Under a racing quadcopter's circuit board, which sits 4 mm above wet grass, this guard covers the middle of the body and helps to back the board when someone pushes the battery plug at (60, 0) with 40 N; x runs rearward from the crossing of the motor diagonals. M2.5 screws pass at (-50, ±20.4) and (36.2, ±21.2) and 2.2 mm tapping screws at (60.5, ±12), with heads up to 1.8 mm high, while a nose skid fills the space ahead of x = -78.6 within 13.3 mm of the centreline and the outer 2.5 mm along the nose. Solder stands 0.6 mm below the board, at battery voltage at (60, ±3.6) and in pairs 8.4 mm apart, roughly along x, about (-76.4, ±16.9) and (45.8, ±18), and at low voltage in a 5.1 mm square about (-39.8, 0) and in 10 mm rows across x = 45.7 and 51.7; yearly need, 4,000.

The guard lies against live solder on one side and wet grass on the other, so it must insulate. Phenolic laminate does, and a router cuts the outline, holes and pockets from flat sheet.

At 1.5 mm thick, it leaves 4 - 1.5 - 1.8 = 0.7 mm between the tallest screw heads and the ground. Joints at battery voltage sit in blind pockets 1 mm deep. That gives the solder 0.4 mm of air and keeps 0.5 mm of laminate below it. The low-voltage legs get plain through openings, a 9.4 mm square and two slots 2.6 mm wide.

The tapping screws on each side of the plug share the 40 N push, 20 N each. The edge stays at least 0.3 mm inside the board's outline, and a notch 27.2 mm wide clears the nose skid.

The weak point is toughness. Phenolic laminate may crack in a hard landing, and the plate then comes off with six screws.

The model, in CadQuery:

```python
"""Bottom plate."""

import math
import cadquery as cq

BOTTOM_T = 1.5
DIAGONAL, TRACK = 180, 129
MOTOR_X, MOTOR_Y = math.sqrt(DIAGONAL ** 2 - TRACK ** 2) / 2, TRACK / 2
FRONT_ARM, REAR_ARM = 74, 70
ARMS = {"front left": (-MOTOR_X, -MOTOR_Y, -FRONT_ARM), "front right": (-MOTOR_X, MOTOR_Y, FRONT_ARM),
        "rear right": (MOTOR_X, MOTOR_Y, REAR_ARM), "rear left": (MOTOR_X, -MOTOR_Y, -REAR_ARM)}
POD_R = 19
EAR_AT, EAR_R, EAR_BLEND = 18, 3.3, -4
NOSE_ARC, TAIL_ARC = (11, 0, 100), (66, 0, 6)
TAIL_COVE, REAR_COVE, FRONT_COVE = (80, 20, -17), (20, 37, -18), (-37.5, 38, -14)
TAIL_BLEND, REAR_BLEND, FRONT_BLEND, NOSE_BLEND = -45, -64, -32, -80
FRONT_BOLT, REAR_BOLT = (-50, 20.4), (36.2, 21.2)
BOLT_HOLE_D = 2.7
TAPPING_HOLE_D = 2.4
PLUG_BOSS_AT = (60.5, 12)
DISPLAY_X = 48.7
SMA_X = -39.8
BOTTOM_INSET, BOTTOM_R = 0.3, 2
BOTTOM_CORNERS = [(68, 12), (52, 27, 10), (-44, 27), (-54, 33), (-66, 33, 6), (-83.4, 23, 2), (-85, 13.6, 1.5), (-78, 13.6, 1.5)]
PIN_POCKET, FEED_POCKET_W, JOINT_POCKET_H = (11.6, 14.4), 4.8, 1
SMA_FOOT = 6.4
XT60_X = 60
DISPLAY_ROWS = 6
DISPLAY_PITCH = 2.54
ESC_PAD_AT = 49.5
ESC_PAD_Y = 4.2


def both(*points):
    """Each point, and its twin on the other side."""
    return [(p[0], side * p[1]) for p in points for side in (1, -1)]


def polar(radius, angle, centre=(0, 0)):
    return (centre[0] + radius * math.cos(math.radians(angle)), centre[1] + radius * math.sin(math.radians(angle)))


BOLTS = both(FRONT_BOLT, REAR_BOLT)


def heading(a, b):
    """The direction of the tangent that leaves arc a for arc b."""
    slope = max(-1, min(1, (b[2] - a[2]) / math.dist(a[:2], b[:2])))
    return math.atan2(b[1] - a[1], b[0] - a[0]) - math.asin(round(slope, 12))


def sweep_of(arc, start, end):
    return (end - start) % math.tau if arc[2] > 0 else -((start - end) % math.tau)


def on_arc(arc, way, inset=0):
    return (arc[0] + (arc[2] - inset) * math.sin(way), arc[1] - (arc[2] - inset) * math.cos(way))


def blend(a, radius, b):
    """The arc of that radius which runs smoothly from arc a into arc b."""
    ra, rb, far = abs(a[2] - radius), abs(b[2] - radius), math.dist(a[:2], b[:2])
    toward = math.degrees(math.atan2(b[1] - a[1], b[0] - a[0]))
    swing = math.degrees(math.acos((ra ** 2 + far ** 2 - rb ** 2) / (2 * ra * far)))
    arcs = [(*polar(ra, toward + side * swing, a), radius) for side in (1, -1)]
    return min(arcs, key=lambda c: abs(sweep_of(c, heading(a, c), heading(c, b))))


def body_arcs():
    """The body's outline, anticlockwise from the tail."""
    def pod(name):
        x, y, angle = ARMS[name]
        return [(x, y, POD_R), EAR_BLEND, (*polar(EAR_AT, angle, (x, y)), EAR_R), EAR_BLEND, (x, y, POD_R)]
    half = [TAIL_COVE, TAIL_BLEND, *pod("rear right"), REAR_BLEND, REAR_COVE, FRONT_COVE, FRONT_BLEND, *pod("front right"), NOSE_BLEND, NOSE_ARC]
    half = [c if isinstance(c, tuple) else blend(half[k - 1], c, half[k + 1]) for k, c in enumerate(half)]
    return [TAIL_ARC, *half, *((x, -y, r) for x, y, r in half[-2::-1])]


def body_outline(inset=0):
    arcs = body_arcs()
    ways = [heading(a, b) for a, b in zip(arcs, arcs[1:] + arcs[:1])]
    outline = cq.Workplane("XY").moveTo(*on_arc(arcs[0], ways[-1], inset))
    for k, arc in enumerate(arcs):
        start, end = on_arc(arc, ways[k - 1], inset), on_arc(arc, ways[k], inset)
        if k > 0 and math.dist(on_arc(arcs[k - 1], ways[k - 1], inset), start) > 0.01:
            outline = outline.lineTo(*start)
        middle = on_arc(arc, ways[k - 1] + sweep_of(arc, ways[k - 1], ways[k]) / 2, inset)
        outline = outline.threePointArc(middle, end)
    return outline.close()


def rounded(corners, height):
    """A polygonal plate through (x, y) or (x, y, corner radius)."""
    body = cq.Workplane("XY").polyline([c[:2] for c in corners]).close().extrude(height)
    for c in corners:
        if len(c) > 2:
            body = body.edges(cq.selectors.NearestToPointSelector((c[0], c[1], height / 2))).fillet(c[2])
    return body


def mirrored(corners):
    """A half outline on +y, closed by its twin."""
    return [*corners, *((c[0], -c[1], *c[2:]) for c in corners[::-1])]


def joint_pockets():
    """Room for the solder under the battery plug and the speed controllers' leads. Blind, so that these live joints stay covered."""
    pockets = (
        cq.Workplane("XY", origin=(XT60_X, 0, BOTTOM_T))
        .rect(*PIN_POCKET)
        .extrude(-JOINT_POCKET_H)
        .edges("|Z")
        .fillet(BOTTOM_R)
    )
    for x, y, angle in ARMS.values():
        pockets = pockets.union(
            cq.Workplane("XY", origin=(*polar(-ESC_PAD_AT, angle, (x, y)), BOTTOM_T))
            .slot2D(2 * ESC_PAD_Y + FEED_POCKET_W, FEED_POCKET_W, angle + 90)
            .extrude(-JOINT_POCKET_H)
        )
    return pockets


plate = body_outline(BOTTOM_INSET).extrude(BOTTOM_T).intersect(rounded(mirrored(BOTTOM_CORNERS), BOTTOM_T))

for places, d in ((BOLTS, BOLT_HOLE_D), (both(PLUG_BOSS_AT), TAPPING_HOLE_D)):
    plate = plate.cut(cq.Workplane("XY").pushPoints(places).circle(d / 2).extrude(BOTTOM_T))

# room for the soldered legs
plate = plate.cut(
    cq.Workplane("XY", origin=(SMA_X, 0, 0))
    .rect(SMA_FOOT + 3, SMA_FOOT + 3)
    .extrude(BOTTOM_T)
    .edges("|Z")
    .fillet(BOTTOM_R)
)
plate = plate.cut(
    cq.Workplane("XY")
    .pushPoints([(DISPLAY_X - DISPLAY_ROWS / 2, 0), (DISPLAY_X + DISPLAY_ROWS / 2, 0)])
    .slot2D(4 * DISPLAY_PITCH + 2.6, 2.6, 90)
    .extrude(BOTTOM_T)
)

result = plate.cut(joint_pockets())
```
